- Rib at the inboard end of a drone's aileron. It shapes the wing and holds one end of the aileron's hinge tube. 120 a year, for both wings.
- Datum, mm: y aft, z up from the chord line. Chord 225, starting at y −57; section 12% thick with 2.5% camber, under skins 0.9 thick that are glued to it.
- Tubes through it: spar 22 at (16, 5.5), rear spar 12 at (98, 4.5), hinge tube 6 at (120, 3.3). The skins grow in the sun and carry the rib along both spars.
- Three webs, 0.8 thick, cross it at y −3, 39 and 82. They are lowered in from above and take half-lap joints 6 deep.
- A strip lines the leading edge, 10 deep.
- A stalled servo pushes the hinge tube with 31 N at this end, along the chord.
- A servo lead runs between the two rear webs.

The rib carries small loads but must be an exact shape, so it is laser-cut plywood, 3 mm thick and varnished. The servo's 31 N on the hinge tube gives 31 / (6 × 3) = 1.7 MPa of bearing pressure, which plywood takes easily.

All three tube holes are 0.25 mm over size. That lets the rib slide along the spars as the skins grow; the hinge tube is glued. The main spar's hole leaves only about 1.4 mm of wood above it and 1.6 mm below, and the rear spar's hole about 1.5 mm above it, which is acceptable because the skins are glued along those edges.

The outline lies 1.05 mm inside the wing's surface, for skin and glue. It stops half a millimetre short of the leading-edge strip and runs aft to 88% of the chord, past the hinge.

Notches 1 mm wide and 6.1 mm deep, open at the top, take the webs. A slot of 35 × 12 mm between the rear webs passes the lead, and a second of 30 × 11 mm ahead of the spar saves weight.

The model, in CadQuery:

```python
"""Hinge rib, drawn flat: the brief's y runs along x here, and its z along y."""

import math
import cadquery as cq

WING_SKIN = 0.9
PLY = 3
BOND = 0.15  # glue line
PLAY = 0.25  # on a diameter that slides in a printed or laser-cut hole
TAB_PLAY = 0.2
ROOT_X = 106
TIP_X = 1124
TRAILING_Y, ROOT_CHORD, TIP_CHORD = 168, 280, 190
WING_THICK, WING_CAMBER, EDGE = 0.12, 0.025, 0.7  # shares of the chord; half the trailing edge
MAIN_SPAR, REAR_SPAR = (16, 5.5), (98, 4.5)  # y, height over the chord
MAIN_SLEEVE = (22, 20.1, 630)
REAR_TUBE = (12, 10.1, 1013)
WEBS, SKIN_WEB, WEB_LAP = {"nose": -44, "front": -3, "middle": 39, "rear": 82}, 0.8, 6  # y of the webs that stiffen the skins
NOSE_STRIP = (10, 0.5)  # backs the leading edge's seam: depth, thickness
RIB_END = 0.88  # share of the chord at which ribs end
AILERON_X0 = 730
AILERON_HINGE = (120, 3.3)
AILERON_TUBE = (6, 4, 408)


def foil_point(foil, t, inset=0):
    """y and z on a NACA four-digit section; t runs from -1 under the trailing edge, by 0 at the nose, to 1."""
    lead, chord, thick, camber, edge = foil

    def point(t):
        u = t * t
        half = 5 * thick * (0.2969 * abs(t) - 0.126 * u - 0.3516 * u ** 2 + 0.2843 * u ** 3 - 0.1036 * u ** 4) + edge * u
        mean = camber * chord * (1 - ((u - 0.4) / (0.4 if u < 0.4 else 0.6)) ** 2)
        return complex(lead + chord * u, mean + (half if t > 0 else -half))

    along = point(t + 1e-6) - point(t - 1e-6)
    p = point(t) - 1j * inset * along / abs(along)
    return p.real, p.imag


def foil_z(foil, y, side, inset=0):
    lead, chord = foil[:2]
    return foil_point(foil, side * math.sqrt((y - lead) / chord), inset)[1]


def wing_foil(x):
    """Lead, chord, thickness, camber and edge of the wing's section at x."""
    chord = ROOT_CHORD + (TIP_CHORD - ROOT_CHORD) * (x - ROOT_X) / (TIP_X - ROOT_X)
    return TRAILING_Y - chord, chord, WING_THICK * chord, WING_CAMBER, EDGE


RIB_INSET = WING_SKIN + BOND
OUTER_WEBS = ("front", "middle", "rear")


def web_top(x, y):
    return foil_z(wing_foil(x), y, 1, RIB_INSET)


def cutter():
    return cq.Workplane("XY", origin=(0, 0, -PLY))


MAIN = (MAIN_SPAR, MAIN_SLEEVE)
REAR = (REAR_SPAR, REAR_TUBE)
CHANNEL_Y, CHANNEL = (WEBS["middle"] + WEBS["rear"]) / 2, WEBS["rear"] - WEBS["middle"] - 8  # for the leads

# The section, cut square at its share of the chord
foil = wing_foil(AILERON_X0)
points = [foil_point(foil, math.sqrt(RIB_END) * k / 12, RIB_INSET) for k in range(-12, 13)]
rib = (
    cq.Workplane("XY")
    .spline(points, parameters=list(range(len(points))))
    .close()
    .extrude(PLY / 2, both=True)
)

# It stops short of the nose strip
nose_end = foil[0] + RIB_INSET + NOSE_STRIP[0] + 0.5
rib = rib.cut(cutter().center(nose_end - 50, 0).rect(100, 200).extrude(2 * PLY))

for at, tube in [MAIN, REAR, (AILERON_HINGE, AILERON_TUBE)]:
    rib = rib.cut(cutter().center(*at).circle((tube[0] + PLAY) / 2).extrude(2 * PLY))

# Windows: y, length, height
for y, length, height in [(-24, 30, 11), (CHANNEL_Y, CHANNEL, 12)]:
    middle = (foil_z(foil, y, 1) + foil_z(foil, y, -1)) / 2
    rib = rib.cut(cutter().center(y, middle).slot2D(length, height).extrude(2 * PLY))

# A notch for each web
notches = [(WEBS[name], web_top(AILERON_X0, WEBS[name])) for name in OUTER_WEBS]
rib = rib.cut(
    cutter()
    .pushPoints(notches)
    .rect(SKIN_WEB + TAB_PLAY, 2 * WEB_LAP + TAB_PLAY)
    .extrude(2 * PLY)
)

result = rib
```
